Carries a robot's computer, safety relay, control board and scanner, 1.5 kg in all. Datum: robot centre, front toward −y, mm.
- Pillars, M5: (±290, −300), (±64, −426.8). A blow on the stop button pushes one front pillar's top rearward with 170 N.
- A bulkhead's edge supports it at y −252 to −256, x ±140.
- Screw patterns: computer 144 × 64 about (−165, −326), M4; relay 110 × 44 about (0, −316), M4; board posts 142 × 76 about (160, −326), M3; cover posts (±60, −351), M5; scanner (±34, −425), (0, −382), M5.
- No access to the underside once fitted.
- Cables rise at (±68, −378) through 25 mm grommets for 3 mm sheet.
- Wheel motors at x ±239, 80 wide, reach y −265 at this height; their ends swing 22 up and down.
- 250 a year.

Everything here screws down from above, and nobody can hold a nut beneath. So the tray is a flat sheet with pressed-in nuts for the M4 and M5 screws; the board's light M3 posts go into threads cut in the sheet.

I take 3 mm S235, which suits the grommets. It rests on four pillars and on the bulkhead, so it needs no folded rim. The blow on the stop button acts in the sheet's own plane, where it is stiffest.

The rear edge steps. Between x ±145 it runs back to y −251, to lie on the bulkhead. Outside that it stops at −278, which leaves 13 mm for the motors' ends to swing past. The front narrows in slants to a nose that reaches −442, under the scanner.

Laser cutting makes the outline and all holes in one go. The four holes for the board's posts are drawn at the thread's full 3 mm; they must be cut at 2.5 mm and then tapped M3. Zinc plating keeps the sheet conductive and clean.

The part in CadQuery (millimetres):

```python
"""Electronics tray."""

import cadquery as cq

SIDES = (-1, 1)
CLEAR = {3: 3.4, 4: 4.5, 5: 5.5, 6: 6.6, 8: 9.0}  # ISO 273 medium
FENDER_SCREW_Y = 192
PANEL_FLOOR, PANEL_WALL = -434, 3.2  # the button panel's face in y, and its thickness: the front pillars stand right behind it
LIDAR_Y = -415
POST_XY = [(298, FENDER_SCREW_Y), (290, 300)]  # the second is the place of the outer pillars
LEDGE_SCREW = (60, 351)
RAIL_HALF = 256
SHEET_T = 3
NOSE_PILLAR = (64, -PANEL_FLOOR - PANEL_WALL - 4)  # the button panels are set back against these, which take a blow on the stop button
CLINCH_HOLE = {4: 5.4, 5: 6.4}  # for self-clinching nuts
FLANGE_IN = 155
COMPUTER = ((130, 84, 42), (-165, -326), (144, 64))
SAFETY_RELAY = ((96, 94, 23), (0, -316), (110, 44))
CONTROL_AT = (160, -326)
CONTROL_HOLES = (142, 76)
GROMMET_AT, GROMMET_HOLE = (68, 378), 25
LIDAR_FEET = [(-34, -10), (34, -10), (0, 33)]


def both_sides(points):
    """Places at the front of the machine, on both sides of it."""
    return [(s * x, -y) for x, y in points for s in SIDES]


def grid(across, along, at=(0, 0)):
    return [(at[0] + s * across / 2, at[1] + e * along / 2) for e in SIDES for s in SIDES]


def feet_of(unit):
    _, at, screws = unit
    return grid(*screws, at)


def tray_outline(half):
    """A plate from the half of its outline on +x, with corners (x, y, radius)."""
    right = [(x, -y) for x, y, _ in half]
    left = [(-x, y) for x, y in reversed(right)]
    plate = cq.Workplane("XY").polyline(right + left).close().extrude(SHEET_T)
    for radius in sorted({r for _, _, r in half}):
        corners = [(x, -y) for x, y, r in half if r == radius]
        plate = (
            plate.edges("|Z")
            .filter(lambda e: any(
                abs(abs(e.Center().x) - x) < 0.01 and abs(e.Center().y - y) < 0.01
                for x, y in corners
            ))
            .fillet(radius)
        )
    return plate


LIDAR_NUTS = [(x, LIDAR_Y + y) for x, y in LIDAR_FEET]
FRONT_NUTS = {5: both_sides([LEDGE_SCREW]) + LIDAR_NUTS, 4: feet_of(COMPUTER) + feet_of(SAFETY_RELAY)}
BOARD_POSTS = grid(*CONTROL_HOLES, CONTROL_AT)

nose = [(68, 442, 10), (100, 412, 20), (130, 400, 20), (240, 378, 30), (POST_XY[1][0] + 12, 305, 10)]
inner = [(POST_XY[1][0] + 12, 278, 6), (FLANGE_IN - 10, 278, 6), (FLANGE_IN - 10, RAIL_HALF - 5, 6)]

holes = [
    (CLEAR[5], both_sides([POST_XY[1], NOSE_PILLAR])),
    (GROMMET_HOLE, both_sides([GROMMET_AT])),
    *((CLINCH_HOLE[m], places) for m, places in FRONT_NUTS.items()),
    (3, BOARD_POSTS),
]

result = tray_outline(nose + inner)
for d, places in holes:
    result = result.cut(cq.Workplane("XY").pushPoints(places).circle(d / 2).extrude(SHEET_T))
```
